- Holds a control board upright behind the front panel of a rack computer, so that its network jack meets the panel's window.
- Datum, in mm: centreline x = 0, panel's outer face y = 0 (inner face 1.2), case underside z = 0.
- Board: back face at x = -35.6, spanning y = 3 to 93 and z = 13 to 81. Its holes are at y = 18, 87 by z = 19, 70, on 16 long standoffs that press into 4.2 holes.
- Panel: M3 screws from the front at x = -44, z = 30 and 73.
- Floor: a threaded M3 post, 10 high, at x = -59.5, y = 60.
- A switch body reaches x = -57.2 and back to y = 24. A cold plate begins at y = 96.
- A plug pushes the jack rearward with up to 50 N at x = -27.
- Dry air, up to 10,000 a year.

The standoffs put the carrier's face at x = -50.4. It is a plate of 1.2 mm galvanised DX51D, stamped in a progressive die, and the zinc saves painting.

At the front a 13 mm foot turns toward the board and lies on the panel. It ends 3 mm short of the board's back. Its two M3 threads sit in formed collars, 2.3 mm long, as the bare sheet would give little more than two turns.

The plug's push acts 17 mm to the side of the foot's screws: 50 N x 17 mm = 850 N·mm, which would twist the plate about its foot. So a tab, 16 mm wide, folds out at the lower edge onto the floor post. That is about 59 mm behind the panel, where 15 N is enough to hold the twist. The tab turns away from the board and lies well behind the switch.

The rear edge ends at y = 93, 3 mm before the cold plate.

The model, in CadQuery:

```python
"""Board carrier."""

import math

import cadquery as cq

SHEET = 1.21
M3_CLEAR = 3.6
COLLAR_H = 1.1
CARRIER_SCREWS = [(-44, 30), (-44, 73)]
CONTROL_X = -35.6
CONTROL_Y = (3, 93)
CONTROL_Z = (13, 81)
CONTROL_HOLES = [(y, z) for y in (18, 87) for z in (19, 70)]
CONTROL_POST = 16
CARRIER_FOOT = 13
POST_M3 = 4.2
CARRIER_X = CONTROL_X - CONTROL_POST
TAB_SCREW, TAB_Z, TAB_W, TAB_L = (-59.5, 60), 10, 16, 15  # stands on a post and takes the push of the plugs
CARRIER_Z = (TAB_Z + 2 * SHEET, CONTROL_Z[1])


def span(x, y, z):
    """A block between limits."""
    return (
        cq.Workplane("XY")
        .box(x[1] - x[0], y[1] - y[0], z[1] - z[0], centered=False)
        .translate((x[0], y[0], z[0]))
    )


def flange(root, outward, inside, length, reach, t):
    """A square flange whose bend starts at root, on the sheet's outer face."""
    normal = cq.Vector(*outward).cross(cq.Vector(*inside))
    s = math.sqrt(0.5)
    return (
        cq.Workplane(cq.Plane(origin=root, xDir=outward, normal=normal))
        .moveTo(0, 0)
        .threePointArc((2 * t * s, 2 * t * (1 - s)), (2 * t, 2 * t))
        .lineTo(2 * t, reach)
        .lineTo(t, reach)
        .lineTo(t, 2 * t)
        .threePointArc((t * s, t * (2 - s)), (0, t))
        .close()
        .extrude(length / 2, both=True)
    )


def collars(plane, places):
    """Extruded holes, tapped M3, on the sheet's inner face."""
    return plane.pushPoints(places).circle((3 + SHEET) / 2).extrude(-COLLAR_H)


def holes(plane, places, diameter, depth=6):
    """Holes that reach to both sides of a plane."""
    return plane.pushPoints(places).circle(diameter / 2).extrude(depth, both=True)


foot_face = cq.Workplane("XZ", origin=(0, 2 * SHEET, 0))

carrier = (
    span((CARRIER_X, CARRIER_X + SHEET), (3 * SHEET, CONTROL_Y[1]), CARRIER_Z)
    .union(flange((CARRIER_X, 3 * SHEET, sum(CARRIER_Z) / 2), (0, -1, 0), (1, 0, 0), CARRIER_Z[1] - CARRIER_Z[0], CARRIER_FOOT, SHEET))
    .union(flange((CARRIER_X + SHEET, TAB_SCREW[1], CARRIER_Z[0]), (0, 0, -1), (-1, 0, 0), TAB_W, TAB_L, SHEET))
    .cut(holes(cq.Workplane("XY", origin=(0, 0, TAB_Z)), [TAB_SCREW], M3_CLEAR))
    .cut(holes(cq.Workplane("YZ", origin=(CARRIER_X, 0, 0)), CONTROL_HOLES, POST_M3))
    .union(collars(foot_face, CARRIER_SCREWS))
    .cut(holes(foot_face, CARRIER_SCREWS, 3, 2 * SHEET))
)

result = carrier
```
